An upright is needed for the welded steel base of a 630 kg workstation. It joins a bottom rail to a top rail 545 mm above it, both 50 mm wide with their long edges rounded to 5 mm, flush with their outer faces. Measured from the cabinet's outer corner, one door leaf begins 53 mm along the depth and another 43 mm along the width, and the upright must clear both; an opened door may come to rest against it. It carries 3.1 kN downward, as when the cell rocks on two opposite feet, and 300 N sideways at the top in either direction when the axes inside brake hard. We need 200 a year for indoor use.

Sideways stiffness matters more than strength here, because any sway reaches the machine above. A rectangular tube of S235, 50 x 40 mm with a 5 mm wall, fills the space beside the doors and leaves a 3 mm gap to each leaf.

Held at both ends, it moves 300 x 545³ / (12 x 210,000 x 176,667) = 0.11 mm in its weaker direction. The bending stress is about 9 MPa, and 3.1 kN on 800 mm² adds about 4 MPa.

Square saw cuts at 545 mm are the only work on it. The ends butt against the rails and are welded all round, and the post is then powder coated with the frame. Where a wall is flush with a rail's outer face, it stands over the rail's rounded edge: the groove there opens from nothing at the wall's inside to 5 mm at the face, and must be filled with weld at both ends. It has no holes, so it can be turned end for end and one piece serves every place.

The model, in build123d:

```python
"""Frame post, centred on the origin: x runs along the cabinet's depth, y along its width and z up."""

from build123d import *

CUT = Mode.SUBTRACT
SILL_Z = 150
LINTEL_Z = 695
TUBE, POST_W, TUBE_R = 50, 40, 5
TUBE_WALL = 5
BAY_H = LINTEL_Z - SILL_Z


def tube_section(plane, width, height, wall, radius):
    with BuildSketch(plane) as sketch:
        RectangleRounded(width, height, radius)
        if radius > wall:
            RectangleRounded(width - 2 * wall, height - 2 * wall, radius - wall, mode=CUT)
        else:
            Rectangle(width - 2 * wall, height - 2 * wall, mode=CUT)
    return sketch.sketch


with BuildPart() as post:
    extrude(tube_section(Plane.XY, TUBE, POST_W, TUBE_WALL, TUBE_R), BAY_H / 2, both=True)

result = post.part
```
